A tilting milling spindle is screwed to an upright plate, and the plate alone would flex when the cutter is pushed toward or away from it. One stiffener is needed along each side.

Heights are from the tilt axis, depths from the spindle's mounting face, forward positive.
- Plate: from -20 to +5 mm deep, from -173 to +82 mm high, side edges 82 mm from the middle. Three tabs per side, 30 mm high, at +50, -44 and -129 mm, reach out to 90 mm.
- Spindle: side faces at 71.5 mm from the middle.
- An air nozzle hangs on one stiffener by two M5 screws, 130.5 mm forward, at +6 and -31 mm.
- 300 N at the cutter's tip, 404 mm below the axis.
- The stiffener itself may not project beyond 90 mm from the middle.
- 40 a year.

Between the plate's edge at 82 mm and the limit at 90 mm there is room for 8 mm plate, standing on edge beside the spindle with 10.5 mm of air.

The cheek is 174 mm deep at the axis, where bending is greatest, and tapers at 45 degrees to 28 mm at the lower end, which saves mass that would have to tilt. The weakest section is at the lowest notch, where 32 mm of depth is left. Even if the full 300 N x 0.26 m = 78 Nm passed through the two cheeks there, it would give only about 29 MPa, so they mainly add stiffness.

Three notches in the rear edge, 30.4 mm high, drop over the plate's tabs. They set the height and hold the cheek for welding.

The outline is laser-cut from S235. Two M5 threads for the nozzle go straight through the 8 mm. Both cheeks have them, so one piece fits either side.

The model, in build123d:

```python
"""Cradle cheek."""

from build123d import *

FLANGE = 20
BLANK = 25


def grid(us, vs):
    return [(u, v) for u in us for v in vs]


SPINDLE_HALF = 71.5
TAB = 36
CRADLE_Z = (-173, 82)
CRADLE_TABS = (50, -44, -129)
CHEEK = 8
CHEEK_REACH = 154
CHEEK_KNEE = -28
NOZZLE_SCREWS = grid([59], (6, -31))
CUT = Mode.SUBTRACT


def patch(u, v, radius=0, mode=Mode.ADD):
    with Locations((sum(u) / 2, sum(v) / 2)):
        size = abs(u[1] - u[0]), abs(v[1] - v[0])
        RectangleRounded(*size, radius, mode=mode) if radius else Rectangle(*size, mode=mode)


def span(size, middle=0):
    return middle - size / 2, middle + size / 2


def dots(spots, d):
    with Locations(*spots):
        Circle(d / 2, mode=CUT)


with BuildPart() as p:
    with BuildSketch(Plane.XZ):
        Polygon((-FLANGE, CRADLE_Z[0]), (8, CRADLE_Z[0]), (CHEEK_REACH, CHEEK_KNEE), (CHEEK_REACH, CRADLE_Z[1]), (-FLANGE, CRADLE_Z[1]), align=None)
        for z in CRADLE_TABS:
            patch((-FLANGE, BLANK - FLANGE), span(TAB - 5.6, z), mode=CUT)
        dots([(x + SPINDLE_HALF, z) for x, z in NOZZLE_SCREWS], 5)
    extrude(amount=CHEEK / 2, both=True)

result = p.part
```
